Wanted: the body of a pool cleaner's lift-out debris basket, open at top and bottom, for at least 3 litres. Origin: its lower edge, above the inlet's centre; y forward, z up.

- Room: x ±122, y −87 to +66; a cover lies at z = 146.3. Guide fins stand in it up to z = 20: at z = 0 their faces lie at y = 51.1 and −73.1 (at x = ±45), at x = ±102.3 (at y = 19) and at x = ±98 (at y = −40), and they lean outward from there. Two ribs on each side, at y = −40 and 4, also reach in, to x = ±115.7 at z = 0 and ±119 at their top, z = 34.
- Four clip-in filter panels, fitted from inside: 156 × 100 mm front and rear, 88 × 100 mm at the sides, corners 5 mm. Their clips span 2.65 mm.
- Handle: arms at x = ±116 to ±120, on 4 × 16 mm pins at y = −11, z = 139.5. Upright, its tails hang 21 mm below the pins, front faces 6.5 mm ahead, and must stop there. A torsion spring that lifts it, 10.6 mm inside, lies round the right pin at x = 109 to 114.6; its fixed leg presses down at x = 109.5, y = 2, z = 125.
- Floor door: lugs at x = ±76.3 to ±79.3, on 3 × 10 mm pins at y = −78, z = 4.5. A 20 mm wide front tab catches over a ledge at z = 16.
- Lifted full: 35 N. Blocked filter: 5 kPa outward.
- Chlorinated water; 60,000 a year.

Polypropylene stands up to chlorine and is tough enough to be knocked empty. The walls are 2.5 mm, which suits the panels' clips, and lean in by 3° toward the bottom. The basket then drops into place easily and comes free without scraping. It measures 224 mm across the front at the top and is 146 mm tall, for about 3.7 litres before panels and inlet take their share.

Four slides form the outside of the mould, one for each wall. They also make the windows, the pin bosses and the door's ledge, so nothing is machined later.

Each handle pin sits in a 10 mm boss with about 11 mm of grip, for half of the 35 N. A block ahead of each tail stops the handle upright. The right boss also carries the spring, and the right block its fixed leg. Two lugs at the rear carry the door's pins.

The blocked filter is the weak case. Each long panel pushes out with 156 × 100 mm × 5 kPa = 78 N, and the strip below its window is only 17 mm high. It will bow; a test must show whether the panel stays clipped.

The part in CadQuery (millimetres):

```python
"""Basket. The brief's origin lies at y = -8, z = 34 here."""

import math
import cadquery as cq

WALL = 2.5
DRAFT = 1.0
BASKET = [(112, 50), (-112, 50), (-102, -88), (102, -88)]
BASKET_R = 16
BASKET_Z0, BASKET_Z1, BASKET_DRAFT = 34, 180, 3
WINDOW_Z, WINDOW_H, LONG_WINDOW, SHORT_WINDOW = 101, 100, 156, 88
BAIL_PIVOT = (-19, 173.5)
BAIL_X = 116
BAIL_TAIL = 21
BAIL_H = 13
BAIL_T = 4
BAIL_PIN = (4, 16)
DOOR_HINGE = (-86, 38.5)
DOOR_LUG_X = 74
DOOR_PIN = (3, 10)


def slope(degrees):
    return math.tan(math.radians(degrees))


def basket_block(z1, z0, inset=0):
    """The basket's plan at z1, moved inward by inset and narrowing down to z0."""
    return (
        cq.Workplane("XY", origin=(0, 0, z1))
        .polyline(BASKET)
        .close()
        .offset2D(-BASKET_R)
        .offset2D(BASKET_R - inset)
        .extrude(z0 - z1, taper=BASKET_DRAFT)
    )


def basket_walls():
    """A plane on the outside of each wall, at the middle of its window: front, rear, right, left."""
    planes, corners = [], [cq.Vector(x, y, 0) for x, y in BASKET]
    for a, b in ((0, 1), (2, 3), (3, 0), (1, 2)):
        along = (corners[b] - corners[a]).normalized()
        out = cq.Vector(along.y, -along.x, 0)
        middle = (corners[a] + corners[b]) * 0.5 - out * ((BASKET_Z1 - WINDOW_Z) * slope(BASKET_DRAFT)) + cq.Vector(0, 0, WINDOW_Z)
        planes.append(cq.Plane(middle, along, out - cq.Vector(0, 0, slope(BASKET_DRAFT))))
    return planes


def basket_window(wall, width):
    profile = cq.Sketch().rect(width, WINDOW_H).vertices().fillet(5)
    return cq.Workplane(wall).workplane(offset=-WALL - 0.5).placeSketch(profile).extrude(WALL + 2.5, taper=-6)


BASKET_FRONT_Y = BASKET[0][1] - (BASKET_Z1 - BASKET_Z0) * slope(BASKET_DRAFT)
BAIL_STOP = (BAIL_PIVOT[0] + BAIL_H / 2, BAIL_PIVOT[1] - BAIL_TAIL + 6.5)  # the upper rear edge of the block that the handle's tail meets
DOOR_CATCH_Z = BASKET_Z0 + 16
DOOR_CATCH_Y = BASKET_FRONT_Y + (DOOR_CATCH_Z - BASKET_Z0) * slope(BASKET_DRAFT)  # the wall there

# Handle pivot, handle stop and door lug of the right side
pivot = (
    cq.Workplane("YZ", origin=(BAIL_X - 0.3, *BAIL_PIVOT))
    .circle(10 / 2)
    .extrude(104 - (BAIL_X - 0.3), taper=-DRAFT)
)
stop = (
    cq.Workplane("YZ", origin=(BAIL_X + BAIL_T, BAIL_STOP[0] + (0.05 + 12) / 2, BAIL_STOP[1] - 2))
    .placeSketch(cq.Sketch().rect(12 - 0.05, 4).vertices().fillet(0.8))
    .extrude(103 - (BAIL_X + BAIL_T), taper=-0.5)
)
lug = (
    cq.Workplane("YZ", origin=(DOOR_LUG_X - 2, *DOOR_HINGE))
    .polyline([(7, -4), (-3.4, -3.4), (-3.4, 3.4), (7, 4)])
    .close()
    .extrude(4)
    .edges("|X and <Y")
    .fillet(3.2)
)

catch = (
    cq.Workplane("YZ", origin=(0, DOOR_CATCH_Y, DOOR_CATCH_Z))
    .polyline([(-1, -7), (2.2, -1), (2.2, 0), (-1, 0)])
    .close()
    .extrude(12, both=True)
)

basket = basket_block(BASKET_Z1, BASKET_Z0).union(catch)
for fitting in (pivot, stop, lug):
    basket = basket.union(fitting).union(fitting.mirror("YZ"))

basket = basket.cut(basket_block(BASKET_Z1 + 1, BASKET_Z0 - 1, WALL - slope(BASKET_DRAFT)))

for wall, width in zip(basket_walls(), (LONG_WINDOW, LONG_WINDOW, SHORT_WINDOW, SHORT_WINDOW)):
    basket = basket.cut(basket_window(wall, width))

for (y, z), d in ((BAIL_PIVOT, BAIL_PIN[0]), (DOOR_HINGE, DOOR_PIN[0])):
    basket = basket.cut(cq.Workplane("YZ", origin=(0, y, z)).circle((d - 0.06) / 2).extrude(150, both=True))

result = basket
```
